Design the socket by which a blast cabinet's door hangs and turns on a fixed upright pin. Each door has two.

- Datum: the socket's lower end on the pin's axis, z up.
- The pin is 9.8 thick and reaches z 34, tapering over its last 4.
- A brass washer, 18 outside and 10.5 inside, lies under the lower end and must carry the door's weight.
- The door's upright edge is a flat steel face 28 deep, 10 from the axis. The socket is joined to it for good.
- The cabinet's wall is 20 from the axis.
- Loads: 160 N down, 375 N sideways.
- Grit settles on everything and must not get into the bearing from above.
- The door lifts straight off.
- Yearly need: 600.

Grit falling into the bore would grind the pin, so the socket is closed at the top: a bar 45 long, drilled 10 wide and 37 deep from below, with 8 left solid.

The pin reaches only 34 in, so 3 stays free above its tip and the weight rests on the brass washer. The lower face is still 19 across inside its 0.5 chamfer and covers the 18 washer.

An outside of 20 puts the surface exactly on the door's edge, 10 from the axis, where it can be welded along its length. It also leaves 10 to the cabinet's wall.

The pin bears over 30 at full thickness: 375 / (9.8 x 30) = 1.3 MPa, which mild steel takes without a bush. S235 also welds readily to the door. Bright bar already has the outside diameter, so a lathe only drills, chamfers and parts it.

CAD program (CadQuery, mm):

```python
"""Hinge knuckle."""

import cadquery as cq

BREAK = 0.5  # chamfer on turned edges
KNUCKLE_D = 20
KNUCKLE_L = 45
KNUCKLE_BORE = 10
KNUCKLE_DEPTH = 37
KNUCKLE_CHAMFER = 2

result = (
    cq.Workplane("XY")
    .circle(KNUCKLE_D / 2)
    .extrude(KNUCKLE_L)
    .faces(">Z")
    .edges()
    .chamfer(KNUCKLE_CHAMFER)
    .faces("<Z")
    .edges()
    .chamfer(BREAK)
    .faces("<Z")
    .workplane()
    .hole(KNUCKLE_BORE, KNUCKLE_DEPTH)
)
```
